On the left of a small indoor robot, 40,000 of these covers a year close the track drive, keep fluff and fingers out of its gears and steady two 3 mm axles that each push up with about 10 N. Distances run outward from the robot's centre plane, and rearward from midway between the axles, which stand at ±42 mm and end 61.3 mm out, with wheel hubs ending at 58 mm: a gear of 14.4 mm tip radius turns at +42 mm and its pinion of 11.4 mm at +17.4 mm, from 52.8 to 59.3 mm out, beside a motor plate faced at 50.5 mm. A post at −10 mm has a 5.7 mm hole and its face at 60.4 mm; a ledge 12.6 mm below the axles has 5.5 × 2.4 mm windows at −16 and −1 mm, 44.6 mm out; and the guard above leaves a round-ended opening 32.2 mm high, flush at 63.5 mm, beyond which 2 mm is free. Pinion, post hole and opening are centred at the axles' height.

One ABS moulding can be cover, gear case and outer axle support, so no separate gear box is needed.

The plate is 3 mm thick round the discs' rims and along its top edge, but only 1.5 mm in the sunk panel between the discs. It follows the guard's opening with 0.1 mm to spare. Each axle end lies in a 3.2 mm seat whose face stops 0.3 mm from the wheel's hub, so the cover also keeps the wheels on. Behind the discs the plate is cored out to avoid sink marks.

A 1.2 mm wall runs round both gears with 0.35 mm of room at the teeth. It ends 0.2 mm from the motor plate and 0.5 mm from the wheel's side, which close the case.

No screw shows. A hollow peg in the post locates the cover, a bevelled lip sits behind the guard's edge, and two hooks catch in the ledge's windows. The hooks are 1.6 mm thick and bend over 14.8 mm; lifting by the full 0.9 mm barb strains them 1.5 × 1.6 × 0.9 / 14.8² = 1%, which ABS takes.

The model, in CadQuery:

```python
"""Side cover left, where it sits on the robot: x runs rearward from midway between the axles, -y outward from the centre plane, and z up from the ground, with the axles at 19."""

import math
import cadquery as cq

DRAFT = 0.6
SIDES = (-1, 1)
AXLE_X, AXLE_Z = 42, 19
POD_Y = 44.5
POD_HALF = 19
POD_R = 30
RIM_Z = 20
POD_OUT = POD_Y + POD_HALF
DISC_R, COVER_T, PANEL_SINK, PANEL_RISE, HUB_RING_D, HUB_CAP_D = 16, 3, 1.5, 0.8, 17.5, 10
COVER_LIP, PEG_X, PEG_D, PEG_L = 1.4, -10, 5.4, 8
HOOKS_X, HOOK_Z, HOOK_W, HOOK_T, HOOK_CATCH, BARB_L, BARB_H = (-16, -1), 7.2, 5, 1.6, 45.7, 2, 0.9  # snap hooks that catch in the ledge's windows
CASE_T, CASE_GAP = 1.2, 0.35  # the gear case's wall, and its room round the teeth
STYLING_RIB = [(-21, 12.5), (5, 12.5), (6.2, 13.7), (-17.5, 13.7), (-10, 20), (-12, 20)]
DRIVE_MODULE = 0.6
DRIVE_WHEEL = 46
DRIVE_PINION = 36
DRIVE_GEAR_Y = 52.8
MOTOR_X, MOTOR_Y = AXLE_X - DRIVE_MODULE * (DRIVE_WHEEL + DRIVE_PINION) / 2, 49.5
PLATE_T = 1
PIN_D = 3
PIN_END = 61.3
HUB_D = 6.8
HUB_END = 58


def lean(height, angle=DRAFT):
    return abs(height) * math.tan(math.radians(angle))


def side_plane(y):
    """Its x and y are the robot's x and z; its normal is -y."""
    return cq.Workplane("XZ", origin=(0, y, 0))


def discs(y, points, diameter, height, taper=0):
    """Round bodies on the side plane at y; a negative height runs inward."""
    return side_plane(y).pushPoints(points).circle(diameter / 2).extrude(height, taper=taper)


inner, outer = COVER_T - POD_OUT, -POD_OUT
hubs, pinion = [(end * AXLE_X, AXLE_Z) for end in SIDES], (MOTOR_X, AXLE_Z)
wheel_room, pinion_room = (DRIVE_MODULE * (teeth / 2 + 1) + CASE_GAP for teeth in (DRIVE_WHEEL, DRIVE_PINION))


def gear_block(more, taper):
    """A drafted body round both gears, larger than their room by more."""
    depth = POD_OUT - COVER_T - MOTOR_Y - PLATE_T - 0.2
    bridge = (
        side_plane(inner)
        .pushPoints([pinion])
        .rect(AXLE_X - MOTOR_X, 2 * (pinion_room + more - 0.1), centered=(False, True))
        .extrude(-depth, taper=taper)
    )
    return (
        discs(inner, [hubs[1]], 2 * (wheel_room + more), -depth, taper)
        .union(discs(inner, [pinion], 2 * (pinion_room + more), -depth, taper))
        .union(bridge)
    )


# a wall round both gears, down to the motor plate and to the sprocket's side
case = (
    gear_block(CASE_T, DRAFT)
    .cut(gear_block(0, -DRAFT))
    .cut(discs(-DRIVE_GEAR_Y - 0.5, [hubs[1]], 2 * (wheel_room + CASE_T), -5))
)

# a bevelled lip that the guard's edge comes down over
lip_d = 2 * (DISC_R + COVER_LIP)
cover = (
    side_plane(inner)
    .center(0, AXLE_Z)
    .slot2D(2 * AXLE_X + lip_d, lip_d)
    .extrude(1)
    .intersect(
        side_plane(inner)
        .center(0, RIM_Z + 0.5)
        .rect(4 * AXLE_X, POD_R, centered=(True, False))
        .extrude(1)
    )
    .faces("<Y")
    .edges()
    .chamfer(0.5)
)

# two discs and the panel between them
top, bottom = AXLE_Z + DISC_R, AXLE_Z - DISC_R + PANEL_RISE
corner_x = AXLE_X - math.sqrt(DISC_R**2 - (DISC_R - PANEL_RISE) ** 2)
cover = cover.union(
    side_plane(inner)
    .moveTo(-AXLE_X, top)
    .lineTo(AXLE_X, top)
    .threePointArc((AXLE_X + DISC_R, AXLE_Z), (corner_x, bottom))
    .lineTo(-corner_x, bottom)
    .threePointArc((-AXLE_X - DISC_R, AXLE_Z), (-AXLE_X, top))
    .close()
    .extrude(COVER_T)
)

# the sunk panel between the discs
cover = cover.cut(
    side_plane(outer)
    .center(0, AXLE_Z - 2.3)
    .rect(2 * AXLE_X, 2 * DISC_R + 2)
    .extrude(-PANEL_SINK)
    .cut(discs(outer, hubs, 2 * DISC_R, -PANEL_SINK))
)
cover = cover.union(side_plane(outer + PANEL_SINK).polyline(STYLING_RIB).close().extrude(0.3))

# a round recess in front, a stepped cap behind
cover = (
    cover.cut(discs(outer, [hubs[0]], HUB_RING_D, -0.7))
    .union(discs(outer, [hubs[1]], HUB_RING_D, 0.6))
    .union(discs(outer, [hubs[1]], HUB_CAP_D, 1))
)

# cored behind the discs, with a seat for each axle
cover = cover.cut(discs(inner - 1, hubs, 2 * (DISC_R - 2), -2)).union(
    discs(inner - 1, hubs, HUB_D - 0.8, -(POD_OUT - COVER_T + 1 - HUB_END - 0.3))
)

# a hollow peg in the hull's post
peg = [(PEG_X, AXLE_Z)]
cover = cover.union(discs(inner, peg, PEG_D, -PEG_L, DRAFT)).cut(
    discs(inner, peg, PEG_D - 2.4 - 2 * lean(PEG_L), -PEG_L, -DRAFT)
)

cover = cover.union(case)

# two snap hooks hold the lower edge
cover = cover.union(
    side_plane(inner)
    .pushPoints([(x, HOOK_Z) for x in HOOKS_X])
    .rect(HOOK_W, HOOK_T)
    .extrude(HOOK_CATCH - BARB_L + COVER_T - POD_OUT, taper=DRAFT)
)
under = HOOK_Z - HOOK_T / 2 + lean(POD_OUT - COVER_T - HOOK_CATCH)
barb = [
    (-HOOK_CATCH, HOOK_Z),
    (-HOOK_CATCH, under - BARB_H),
    (0.3 - HOOK_CATCH, under - BARB_H),
    (BARB_L - HOOK_CATCH, under + 0.1),
    (BARB_L - HOOK_CATCH, HOOK_Z),
]
for x in HOOKS_X:
    cover = cover.union(
        cq.Workplane("YZ", origin=(x, 0, 0)).polyline(barb).close().extrude(HOOK_W / 2 - 0.3, both=True)
    )

cover = cover.cut(discs(-PIN_END - 0.3, hubs, PIN_D + 0.2, -5))
cover = cover.cut(discs(-HUB_END - 0.3, hubs, PIN_D + 1, 0.5, 45))

result = cover
```
